Please design the rear tray of a rail-mounted controller, 10,000 a year. x runs up the cabinet, y along the rail, z forward from the tray's back.

- Rail: x -25 to 10, flanges 1 or 1.5 mm thick, front face at z 7. The tray holds the upper flange.
- Two bolts, 9.6 mm wide, at y 18.75 and 68.75, slide 5.6 mm along x to grip the lower flange. Each has a lever on a 3 mm trunnion at x 45, z 5.2, and a 6 mm coil spring seated at x -46.9.
- Backplane: 48 × 83 × 1.6 mm, its corner at x -34, y 2.5, underside at z 11.2, 2.2 mm holes at (-21, 6) and (3, 78). Its earth contact reaches the rail at x 7.4, y 43.75.
- Four housings stand at z 21, x -49 to 51.5: the supply, y -1 to 12.4, and three modules, 24.8 mm wide, centred on y 25, 50 and 75. Their legs have 0.7 mm barbs that catch at z 9.75. Both end walls take legs 4.8 mm wide, centred on y 28.7, 53.7 and 78.7. The upper one also takes a forked leg, y 2.9 to 6.5 and 8.9 to 11.2, and the lower one four wide legs, y 2.9 to 11.2, 15.5 to 23.7, 40.5 to 48.7 and 65.5 to 73.7. Each module also has a side leg, 12 mm wide, at x 28, with its barbed face at y 13.3, 38.3 or 63.3.
- An end plate slides on at y -1.

Expect 75 N outward at any one place on the upper flange, 5 W of heat, and 0 to 55 °C. No opening may pass a 12.5 mm probe.

The tray has to hold many things in one piece, so I mould it in flame-retardant polycarbonate, with 1.5 mm walls and a 1.9 mm floor. The side wall at y -1 is 2.7 mm, to take its grooves and the end plate's dovetail; expect some sink there, behind the plate.

Four hooks, each 7 mm wide, take the upper flange. They slope, leaving 1.8 mm under the rail's face at the tip and 0.84 mm at the root, so both flange thicknesses wedge. With 75 N on one hook, 2.4 mm from its root, the hook itself sees 180 / 35 = 5.1 MPa; the thinner wall and floor behind it see more and are to be tested.

The bolts run in troughs with 0.2 mm of play a side. Each trunnion drops into an open-topped cradle with a 3.2 mm slot, and the lever enters through a keyhole in the end wall.

Eight posts carry the backplane; two have 1.8 mm pins for its holes, and six snap hooks hold it down. Windows under the hooks let the tool form their undersides without slides.

Rows of slots 1.5 mm high in both end walls admit air, and some also catch the housings' legs.

The part in FreeCAD (millimetres):

```python
"""Base."""

import math

import FreeCAD as App
import Part
from FreeCAD import Vector

BOTH = (1, -1)
WALL = 1.5
PCB = 1.6
DRAFT, SHUT_OFF = 0.6, 2.5  # degrees
PLAY = 0.2  # beside the bolts, levers and legs, and in the trunnions' slots
SLICE, HALF = 12.5, 12.4
MODULES = [2 * SLICE * n for n in (1, 2, 3)]
SERVICE_Y = MODULES[-1]
BACK, FOOT, FRONT = -49, 49.5, 51.5  # x of the lower end, and of the upper end at the foot and at the rim
RIM = 21
LAND_Y, SIDE_Y, FAR_Y = -1, 0.4, SERVICE_Y + HALF
GROOVES, GROOVE = (-44.5, -38.8, -33, -27.2, 37.5, 43.3), 1.3
LAND_END, DOVETAIL = 46.7, 0.9
RAIL_X, RAIL_Z, RAIL_W, RAIL_T = -9, 7, 35, 1
CHANNEL_W, CHANNEL_H, FLOOR = 39, 8.2, 1.9
LIFT_X, LIFT_Y = -27.4, 1  # step in the channel's lower wall, which ends the lift
MOUTH, LAP, TAPER, RESERVE = 35.5, 2, 0.4, 0.5  # between open jaws, their lap on a 1 mm flange, their slope, the bolts' spare travel
HOOK_X, JAW_Z = LIFT_X + MOUTH, RAIL_Z - RAIL_T - LAP * TAPER
RAIL_HOOKS, HOOK_W = [SLICE * (2 * n + 0.5) for n in range(4)], 7
RAIL_PADS = ((-20, -10), (-2, 5), (14.5, 20))
FOOT_RELIEFS = (-46.5, -34.5, 17.8, 29.8)
VENT_COLUMNS = ((4.7, 4), (10.7, 4), (28.7, 5.2), (36.2, 5.2), (53.7, 5.2), (61.2, 5.2), (78.7, 5.2), (84.2, 2.6))  # y, width
VENT_ROWS, VENT_H = [3 + 3 * n for n in range(6)], 1.5
LEVERS = (1.5 * SLICE, 5.5 * SLICE)
MIDDLE = 3.5 * SLICE
PIVOT_X = 45
PIVOT_Z = 5.2
TRUNNION = 3
WEB = 2.4
KEYHOLES, EYE_W = [(MIDDLE, 2.4, 13), *[(y, WEB + 0.4, 16.3) for y in LEVERS]], 4.6  # y, width and top of the slot
HORN = 16.5
BOLT_W = 9.6
TAIL_W = 5.8
STRAP_Z = 8.35
NOSE_X = HOOK_X + 2 * LAP - RAIL_W + RESERVE
HEAD_X = NOSE_X - 3.5
PRONG_Z = (PIVOT_Z + TRUNNION / 2 + 0.25, 9.2)
SPRING_D = 6
SPRING_L = 19.2
SPRING_X, SPRING_Z = HEAD_X - 1.8 - SPRING_L, 4.5
EARTH_X = -13.7
NEAR_LEG = (-1.3, -9.5)
SUPPLY_LEG = (11.2, 2.9)
LEG_SEAT = VENT_ROWS[2] + VENT_H / 2
LEG_PLAY = 0.1
SIDE_LEG_X, SIDE_LEG_Y, SIDE_LEG_W = 28, -11.7, 12
SUPPLY_FLOOR = 1.7
PIN = 1.8
BACKPLANE_X = (-34, 14)
BACKPLANE_Z = 11.2
BACKPLANE_HOOKS = (8, MIDDLE, 80)
BACKPLANE_POSTS = [(x, y) for x in (-21, 3) for y in (6, 37, 50.5, 78)]
BACKPLANE_PINS = [BACKPLANE_POSTS[0], BACKPLANE_POSTS[-1]]
CATCH_X = -8
CATCH_Z = 10.6


def span(u0, u1, v0, v1):
    (u0, u1), (v0, v1) = sorted((u0, u1)), sorted((v0, v1))
    return [(u0, v0), (u1, v0), (u1, v1), (u0, v1)]


def about(u, v, width, height):
    return span(u - width / 2, u + width / 2, v - height / 2, v + height / 2)


def prism(axis, outline, start, end, draft=DRAFT):
    """An outline sketched at start and extruded to end, narrowing by the draft.

    Outlines are (y, z) on X, (x, z) on Y, (x, y) on Z. Those with a draft are rectangles on X or Z.
    """
    if draft:
        (u0, v0), (u1, v1) = outline[0], outline[2]
        inset = abs(end - start) * math.tan(math.radians(draft))
        low, high = (u0, u1, v0, v1), (u0 + inset, u1 - inset, v0 + inset, v1 - inset)
        if end < start:
            start, end, low, high = end, start, high, low
        wedge = Part.makeWedge(
            low[2], start, low[0], high[0], high[2],
            low[3], end, low[1], high[1], high[3],
        )
        # A wedge narrows along its y; a turn about the space diagonal swaps the axes
        return wedge.rotated(Vector(0, 0, 0), Vector(1, 1, 1), {"Z": 120, "X": 240}[axis])
    if axis == "X":
        points, way = [Vector(start, u, v) for u, v in outline], Vector(1, 0, 0)
    elif axis == "Y":
        points, way = [Vector(u, start, v) for u, v in outline], Vector(0, 1, 0)
    else:
        points, way = [Vector(u, v, start) for u, v in outline], Vector(0, 0, 1)
    return Part.Face(Part.makePolygon(points + points[:1])).extrude(way * (end - start))


BASE_SIDE = [(BACK + 0.3, 0), (FOOT, 0), (FRONT, RIM), (BACK, RIM)]
BASE_ROOM = [(BACK + 0.3 + WALL, FLOOR), (FOOT + 0.2 - WALL, FLOOR), (FRONT - WALL, RIM), (BACK + WALL, RIM)]


def catch_windows():
    """Moulding windows in the floor, under the hooks for the backplane and for the modules' side legs."""
    catch = BACKPLANE_Z + PCB + LEG_PLAY
    backplane = [
        prism("Z", about(x + way * 1.7, y, 4, 8), 0, catch)
        .common(prism("Z", about(x - way * 0.5, y, 4, 5.3), 0, catch, SHUT_OFF))
        for x, way in zip(BACKPLANE_X, BOTH) for y in BACKPLANE_HOOKS
    ]
    side_leg = prism("Z", span(-10, 10, -0.9, 4), 0, LEG_SEAT).common(
        prism("Z", about(0, -2, SIDE_LEG_W + 1.3, 5.8), 0, LEG_SEAT, SHUT_OFF)
    )
    return backplane + [side_leg.translated(Vector(SIDE_LEG_X, y + SIDE_LEG_Y, 0)) for y in MODULES]


def roof_windows():
    """Openings in the rail channel: over the fixed hooks, for the bolts' heads and for the earth spring."""
    over_hook = prism("Y", [(HOOK_X - 1, JAW_Z - TAPER), (HOOK_X + 3, JAW_Z + 3 * TAPER), (HOOK_X + 3, RIM), (HOOK_X - 1, RIM)], 0, FAR_Y, 0)
    return [
        *[prism("Z", about(right - 1.4, y, 3.2, HOOK_W + 0.8), roof, JAW_Z - 1, SHUT_OFF).common(over_hook) for y in RAIL_HOOKS],
        *[prism("Z", about(HEAD_X - 2.9, y, 6, BOLT_W + 1.1), roof, FLOOR, SHUT_OFF) for y in LEVERS],
        prism("Z", span(EARTH_X + 7, right - 0.1, MIDDLE - 3.2, MIDDLE + 3.2), roof, CHANNEL_H),
    ]


def base_room():
    room = (
        prism("Y", BASE_ROOM, 0, FAR_Y, 0)
        .common(prism("Z", span(-60, 60, SUPPLY_FLOOR, FAR_Y - WALL), RIM, 0))
        .cut(prism("Z", span(LIFT_X - FLOOR, right + WALL, -5, 95), FLOOR, roof))
    )
    for y in LEVERS:  # troughs for the bolts, grooves for their springs and room for the levers' gate marks
        room = (
            room.fuse(prism("Z", about(RAIL_X, y, 50, BOLT_W + 2 * PLAY), roof, STRAP_Z - 0.05, 0))
            .fuse(prism("Z", span(SPRING_X - 0.1, LIFT_X + 0.5, y - 1.8, y + 1.8), FLOOR, SPRING_Z - SPRING_D / 2 - 0.1, 0))
            .fuse(prism("Z", about(PIVOT_X - HORN + 3, y, 4.6, WEB + 0.4), FLOOR, FLOOR - 0.6, 0))
        )
    return room.removeSplitter()


left, right, roof, edge = RAIL_X - CHANNEL_W / 2, RAIL_X + CHANNEL_W / 2, CHANNEL_H + WALL, LAND_END + DOVETAIL
base = prism("Y", BASE_SIDE, LAND_Y, FAR_Y, 0).common(prism("Z", span(-60, 60, LAND_Y, FAR_Y), RIM, 0))

# Rail channel; the rail seats on pads at the sides and on the troughs that the bolts run in
base = base.cut(prism("Z", span(LIFT_X, right, -5, 95), 0, CHANNEL_H))
base = base.cut(prism("Z", span(left, RAIL_X, -5, LIFT_Y), 0, CHANNEL_H))
for y in (0, 1.2, FAR_Y - 1):
    base = base.fuse([prism("Z", span(RAIL_X + x0, RAIL_X + x1, y - 0.75, y + 0.75), CHANNEL_H, RAIL_Z, 0) for x0, x1 in RAIL_PADS])
base = base.fuse([prism("Z", about(RAIL_X, y, CHANNEL_W + 1, BOLT_W + 2 * (PLAY + WALL)), CHANNEL_H, RAIL_Z, 0) for y in LEVERS])
base = base.removeSplitter().cut(base_room())

# Grooves in the side at y -1, for a unit alongside; dovetail and catch for the end plate
base = (
    base.cut([prism("Z", span(x - GROOVE / 2 - 0.1, x + GROOVE / 2 + 0.1, -3, SIDE_Y + 0.2), 0, RIM) for x in GROOVES])
    .cut([prism("Z", span(way * (edge - 0.2), way * 60, -3, SIDE_Y + 0.2), 0, RIM) for way in BOTH])
    .cut([prism("Z", [(way * (edge + 0.1), LAND_Y + 0.4), (way * (edge + 0.1), SIDE_Y), (way * LAND_END, SIDE_Y)], CATCH_Z, RIM, 0) for way in BOTH])
    .cut(prism("Z", about(CATCH_X, LAND_Y, 9, 2), RAIL_Z, CATCH_Z))
    .cut([prism("Z", about(x, 0, 7, 8), 0, 0.7, 0) for x in FOOT_RELIEFS])
)

# Tapered hooks for the rail's upper flange
hook = [(HOOK_X, JAW_Z), (HOOK_X, JAW_Z - 0.4), (right + 0.1, 0.5), (HOOK_X + 3, 0.5), (HOOK_X + 3, JAW_Z + 3 * TAPER)]
base = base.fuse([prism("Y", hook, y - HOOK_W / 2, y + HOOK_W / 2, 0) for y in RAIL_HOOKS]).removeSplitter()
for window in roof_windows():
    base = base.cut(window)

# Bolt guides, lever cradles and spring seats
cradle = [(PIVOT_X - 3, FLOOR), (PIVOT_X + 4, FLOOR), (PIVOT_X + 4, PIVOT_Z + 0.8), (PIVOT_X - 2.9, PIVOT_Z + 0.8)]
radius = (TRUNNION + PLAY) / 2
slot_end = Part.Arc(
    Vector(PIVOT_X - radius, 0, PIVOT_Z), Vector(PIVOT_X, 0, PIVOT_Z - radius), Vector(PIVOT_X + radius, 0, PIVOT_Z)
).toShape()
slot_sides = Part.makePolygon([
    Vector(PIVOT_X + radius, 0, PIVOT_Z),
    Vector(PIVOT_X + radius, 0, PIVOT_Z + 2),
    Vector(PIVOT_X - radius, 0, PIVOT_Z + 2),
    Vector(PIVOT_X - radius, 0, PIVOT_Z),
])
trunnions = Part.Face(Part.Wire([slot_end, *slot_sides.Edges])).extrude(Vector(0, FAR_Y, 0))
for y in LEVERS:
    for way in BOTH:
        inside = y + way * (WEB / 2 + PLAY)
        base = base.fuse(prism("Z", span(right + 1, 40, y + way * (TAIL_W / 2 + PLAY), y + way * (TAIL_W / 2 + 1.4)), FLOOR, 6))
        base = base.fuse(prism("Y", cradle, inside, inside + way * 1.7, 0).cut(trunnions))
    base = base.fuse(prism("Z", span(BACK + 1, SPRING_X, y - SPRING_D / 2, y + SPRING_D / 2), 1, SPRING_Z + SPRING_D / 2 - 0.2))
base = base.removeSplitter()

# Posts and hooks for the backplane, and hooks for the modules' side legs
base = base.fuse([Part.makeCylinder(3 / 2, BACKPLANE_Z - roof, Vector(x, y, roof)) for x, y in BACKPLANE_POSTS])
base = base.fuse([Part.makeCylinder(PIN / 2, 2, Vector(x, y, BACKPLANE_Z)) for x, y in BACKPLANE_PINS])
for x, way in zip(BACKPLANE_X, BOTH):
    barb = [(x + way * 0.7, 13.2), (x + way * 0.7, 15.3), (x - way * 0.4, 15.3)]
    for y in BACKPLANE_HOOKS:
        base = base.fuse(
            prism("Z", about(x - way * 0.5, y, 2.2, 8), FLOOR, 15.2)
            .common(prism("Z", about(x, y, 8, 5.2), 0, 15.2, SHUT_OFF))
        ).cut(prism("Y", barb, y - 3, y + 3, 0))
side_hook = prism("Z", span(-10, 10, -2.6, 0.1), FLOOR, LEG_SEAT + 2).common(
    prism("Z", about(0, 0, SIDE_LEG_W + 1.2, 8), 0, LEG_SEAT + 2, SHUT_OFF)
)
for y in MODULES:
    base = base.fuse(side_hook.translated(Vector(SIDE_LEG_X, y + SIDE_LEG_Y, 0)))
base = base.removeSplitter()
for window in catch_windows():
    base = base.cut(window)

# Keyholes for the two levers, a third in the middle that takes none, and vents
vents = [about(y, z, width, VENT_H) for y, width in VENT_COLUMNS for z in VENT_ROWS]
base = (
    base.cut([prism("X", span(y - EYE_W / 2, y + EYE_W / 2, FLOOR, 8.5), FRONT, PIVOT_X + 3.2, 0) for y, _, _ in KEYHOLES])
    .cut([prism("X", span(y - slot / 2, y + slot / 2, FLOOR, top), FRONT, 47, 0) for y, slot, top in KEYHOLES])
    .cut([prism("X", vent, FRONT, 47, 0) for vent in vents])
)

# Windows for the bolts' prongs; vents and windows for the wide legs in the lower end
legs = [SUPPLY_LEG, *[[y + side for side in NEAR_LEG] for y in MODULES]]
leg_windows = [span(near - PLAY, far + PLAY, LEG_SEAT - VENT_H, LEG_SEAT) for far, near in legs]
base = (
    base.cut([prism("X", span(y - TAIL_W / 2 - 0.3, y + TAIL_W / 2 + 0.3, PIVOT_Z + 0.8, PRONG_Z[1] + 0.4), FRONT, 47, 0) for y in LEVERS])
    .cut([prism("X", window, BACK, -46, 0) for window in vents[2 * len(VENT_ROWS):] + leg_windows])
)

result = base.removeSplitter()
Part.show(result)
```
